This is the front end of a sealed motor unit for a pool robot: it carries the output shaft and keeps water out at 3 m. z = 0 is the joint with the motor's can; the shaft points to -z.

- Can: 56 mm square flange, four 3.5 mm screws on a 44 mm square, 46 x 2.5 O-ring between the faces.
- Motor plate: 42 mm round with flats 40 mm apart, 2 mm thick, flush with the joint. It must not turn under 1 N m. Four M3 heads, 2.4 mm high, stand under it on a 28 mm circle.
- Bearing 22 x 6, from z -20 to -26. A loose spacer ring, 21.8 mm across, stands between its outer ring and the motor plate and keeps it down. Two 16 x 5 lip seals, from -27.5 to -37.5. Shaft 8 mm, with a 12 mm coupler above the bearing.
- Mounting: two screws up to M4, 72 mm apart. One use is on a 2 mm bracket whose 41 mm hole must centre the unit within 0.15 mm.

The bearing takes up to 215 N sideways. Make 40,000 a year.

One body holds bearing, seals and motor plate in line. It is moulded in ABS, which shrinks little and evenly. Moulding alone can't hold a bearing's fit, so the bearing's seat is bored afterwards to 21.97 mm. At 215 N the pressure there is 215 / (22 x 6) = 1.6 MPa.

The nose steps down from bearing to seals with walls of about 2.5 mm, and ends in a lip with a 9.4 mm hole round the shaft.

The 4.4 mm flange has a 3.4 x 1.9 mm groove that squeezes the O-ring by a quarter. Inside it, a 2 mm recess with two flats takes the plate and stops it from turning. The can then clamps the plate from above.

Two ears carry the mounting screws. Under the flange, a 40.85 mm shoulder goes through the bracket's hole with 0.15 mm of play, so the shaft's place doesn't depend on the screws. The mould parts at the sealing face.

The model, in build123d:

```python
"""Motor nose."""

from functools import cache
from math import radians, tan
from build123d import *

ADD, CUT, KEEP = Mode.ADD, Mode.SUBTRACT, Mode.INTERSECT
SIDES, STANDING = (-1, 1), (Align.CENTER, Align.CENTER, Align.MIN)
WALL = 2.5
DRAFT, RIB_DRAFT = 1, 0.6
CLEAR = {2.9: 3.2, 3.5: 3.9, 4: 4.5, 4.2: 4.6}  # screw size: clearance hole for its shank
SHAFT_D = 8
BRACKET_T = 2
FLANGE_W, FLANGE_T, CASE_PITCH = 56, 4.4, 44
EAR_PITCH, EAR_R = 72, 6
PILOT_D, PILOT_PLAY = 41, 0.15  # the nose's seat in the drive bracket
PLATE_D = 42
PLATE_T = 2
PLATE_FLATS = 40
CASE_RING, RING_CORD, GROOVE_W, GROOVE_DEPTH = 46, 2.5, 3.4, 1.9
BEARING_Z = -26
BEARING_SEAT_D = 21.97
BEARING_SEAT_L = 8
SEAL_D = 16
SEAL_Z = -37.5


def lean(height, angle=DRAFT):
    return abs(height) * tan(radians(angle))


def both(x, y):
    """A place and its mirror image."""
    return [(s * x, y) for s in SIDES]


def outline(*corners):
    """A sketch through (x, y) corners; (x, y, r) is a rounded one."""
    with BuildSketch() as sketch:
        Polygon(*[c[:2] for c in corners], align=None)
        for x, y, r in (c for c in corners if len(c) == 3 and c[2] > 0):
            fillet(sketch.vertices().sort_by_distance((x, y, 0))[0], r)
    return sketch.sketch


def prism(sketch, z0, z1, draft=RIB_DRAFT, mode=ADD, on=Plane.XY):
    """Extrudes a sketch from z0 to z1 above a plane; its sides lean in toward z1."""
    solids = []
    for face in sketch.faces():
        solid = extrude(Pos(0, 0, z0) * face, abs(z1 - z0), dir=(0, 0, z1 - z0), mode=Mode.PRIVATE).solid()
        if draft:
            sides = [f for f in solid.faces() if abs(f.normal_at().Z) < 1e-6]
            solid = solid.draft(sides, Plane((0, 0, z0), z_dir=(0, 0, z1 - z0)), draft)
        solids.append(on.location * solid)
    add(solids, mode=mode)


def peg(d, z0, z1, draft=RIB_DRAFT, mode=ADD, on=Plane.XY):
    """A round boss or hole, d across at z0."""
    base, height = Plane((0, 0, z0), x_dir=(1, 0, 0), z_dir=(0, 0, z1 - z0)), abs(z1 - z0)
    with Locations(on.location * base.location):
        if draft:
            Cone(d / 2, d / 2 - lean(height, draft), height, align=STANDING, mode=mode)
        else:
            Cylinder(d / 2, height, align=STANDING, mode=mode)


def spun(*corners, mode=ADD, on=Plane.XY):
    """Revolves (r, z) corners about the plane's normal."""
    solid = revolve(Plane.XZ.location * outline(*corners).face(), Axis.Z, mode=Mode.PRIVATE).solid()
    add(on.location * solid, mode=mode)


CASE_SCREWS = [(a * CASE_PITCH / 2, b * CASE_PITCH / 2) for a in SIDES for b in SIDES]
NOSE_TIP_Z = SEAL_Z - WALL


def plate_outline(grow):
    with BuildSketch() as plate:
        Circle(PLATE_D / 2 + grow)
        Rectangle(2 * PLATE_D, PLATE_FLATS + 2 * grow, mode=KEEP)
    return plate.sketch


@cache
def make_motor_nose():
    groove, bearing_r, seal_r, top = (CASE_RING + RING_CORD) / 2, BEARING_SEAT_D / 2, SEAL_D / 2, BEARING_Z + BEARING_SEAT_L
    pilot_r, pilot_z = (PILOT_D - PILOT_PLAY) / 2, -FLANGE_T - BRACKET_T
    with BuildPart() as nose:
        with BuildSketch() as flange:
            RectangleRounded(FLANGE_W, FLANGE_W, (FLANGE_W - CASE_PITCH) / 2)
            SlotCenterToCenter(EAR_PITCH, 2 * EAR_R)
        prism(flange.sketch, 0, -FLANGE_T, DRAFT)
        spun((0, -1), (pilot_r, -1), (pilot_r, pilot_z - 0.2), (pilot_r - 0.5, pilot_z - 1.2), (bearing_r + 2.7, top + 2), (bearing_r + 2.5, BEARING_Z - 2), (seal_r + 2.7, BEARING_Z - 3.5), (seal_r + 2.5, NOSE_TIP_Z, 1.5), (0, NOSE_TIP_Z))
        spun((0, 1), (17.9, 1), (17.8, -6), (bearing_r + 0.4, top + 3), (bearing_r + 0.3, top + 0.6), (bearing_r, top), (bearing_r, BEARING_Z), (seal_r + 0.5, BEARING_Z), (seal_r + 0.03, BEARING_Z - 1),
             (seal_r - 0.08, SEAL_Z), (SHAFT_D / 2 + 0.7, SEAL_Z), (SHAFT_D / 2 + 0.7, NOSE_TIP_Z - 1), (0, NOSE_TIP_Z - 1), mode=CUT)
        prism(plate_outline(0.15), 1, -PLATE_T, 0, CUT)
        spun((groove - GROOVE_W / 2, 1), (groove - GROOVE_W / 2, -GROOVE_DEPTH), (groove + GROOVE_W / 2, -GROOVE_DEPTH), (groove + GROOVE_W / 2, 1), mode=CUT)
        with Locations(*CASE_SCREWS):
            peg(CLEAR[3.5], -FLANGE_T, 0, mode=CUT)
        with Locations(*both(EAR_PITCH / 2, 0)):
            peg(CLEAR[4], -FLANGE_T, 0, mode=CUT)
    return nose.part


result = make_motor_nose()
```
